- Job: tighten a wire clamp in a cabinet terminal, by flat screwdriver from above, at 0.5 Nm. The thrust is estimated at 1,200 N.
- Datum: the top of a fixed brass contact bar, on which the screw's tip stands.
- The clamp has a roof tapped M3 x 0.5. With the clamp open, the thread lies 0.3 to 2.5 mm above the datum. Turning the screw right lifts the roof by up to 3.2 mm.
- Above the clamp, the plastic housing has a 5.2 mm bore. It ends 12 mm above the datum at a lip with a 3.8 mm driver hole.
- The screw must stay captive. Backed right out, it must spin free without pushing against the lip.
- Dry cabinet air, warmed by a transformer.
- Quantity: 220,000 a year.

The length follows from the clamp's travel. Closed on nothing, the tapped roof reaches 2.5 + 3.2 = 5.7 mm above the bar. A 7 mm shank, threaded to 0.5 mm below the head, covers that with 0.8 mm to spare. A 6 mm shank would run out of thread 0.2 mm early.

Backing out sets the head's height. The tip leaves the thread after rising 2.5 mm. With a 2.2 mm head the top is then at 2.5 + 7 + 2.2 = 11.7 mm, so the screw spins 0.3 mm under the lip. The head is 4.8 mm across, too large for the 3.8 mm driver hole, and runs freely in the 5.2 mm bore. Its slot is 0.7 mm wide and 1 mm deep.

At 220,000 a year the screw is cold headed and thread rolled, with no undercut, and then hardened to class 8.8. The thread's core, 2.4 mm across, sees 1,200/4.5 = 270 MPa in compression, against a yield of 640 MPa. Zinc plating keeps off rust.

The part in build123d (millimetres):

```python
"""Clamp screw. The origin is under the head, 7 above the bar's top when the tip stands on it."""

from build123d import *

THREAD = 3
SCREW_L = 7
HEAD_D = 4.8
HEAD_H = 2.2
HEAD_R = 0.3
DRIVE_W = 0.7
DRIVE_H = 1

with BuildPart() as screw:
    Cylinder(HEAD_D / 2, HEAD_H, align=(Align.CENTER, Align.CENTER, Align.MIN))
    fillet(screw.edges().filter_by(GeomType.CIRCLE), HEAD_R)
    Cylinder(THREAD / 2, SCREW_L, align=(Align.CENTER, Align.CENTER, Align.MAX))
    with Locations((0, 0, HEAD_H)):
        Box(HEAD_D + 1, DRIVE_W, 2 * DRIVE_H, mode=Mode.SUBTRACT)

result = screw.part
```
